A greased shock absorber in an artificial leg is open at its lower end, and this part must close it against water and mud, keep the grease in, and come out by hand tool for service. From the housing's mouth upward, the bore is 31.2 mm across for 3 mm, with a groove of 32.6 mm diameter from 1.0 to 2.6 mm; above it the well is 25 mm wide. At full stroke a screw head 22 mm across comes down to 2.6 mm above the mouth, and a plate round it to 4.6 mm. The yearly quantity is 1,000.

The bore already has a groove, so a rubber plug can snap in and needs no screw or clip. NBR stands the grease, and pressing it in a mould parted at the bead gives the whole shape in one step.

The lower rim is 31.7 mm across, so the bore squeezes it by 0.25 mm all round, and that is the seal. Above it a bead of 32.4 mm sits in the groove and overlaps the bore by 0.6 mm a side. It tapers to 30.4 mm at the top, which leads the plug in.

The floor is 2 mm thick, so the descending screw head stays about 0.6 mm clear of it at full stroke. Outside a 24 mm circle the edge rises to 3 mm. That backs the bead and still passes under the plate.

The model, in CadQuery:

```python
"""Bottom plug."""

import cadquery as cq

WELL_D = 25
PLUG_D, PLUG_H, PLUG_FLOOR, PLUG_GROOVE_D, PLUG_GROOVE_Z, PLUG_GROOVE_W = 31.2, 3, 2, 32.6, 1, 1.6

PLUG_BEAD = PLUG_GROOVE_Z + PLUG_GROOVE_W / 2
PLUG = [(0, 0), (PLUG_D / 2 + 0.25, 0), (PLUG_D / 2 + 0.25, PLUG_GROOVE_Z + 0.1), (PLUG_GROOVE_D / 2 - 0.1, PLUG_GROOVE_Z + 0.1), (PLUG_GROOVE_D / 2 - 0.1, PLUG_BEAD),
        (PLUG_D / 2 - 0.4, PLUG_H), (WELL_D / 2 + 0.5, PLUG_H), (WELL_D / 2 - 0.5, PLUG_FLOOR), (0, PLUG_FLOOR)]

plug = cq.Workplane("XZ").polyline(PLUG).close().revolve(360, (0, 0, 0), (0, 1, 0))

result = plug
```
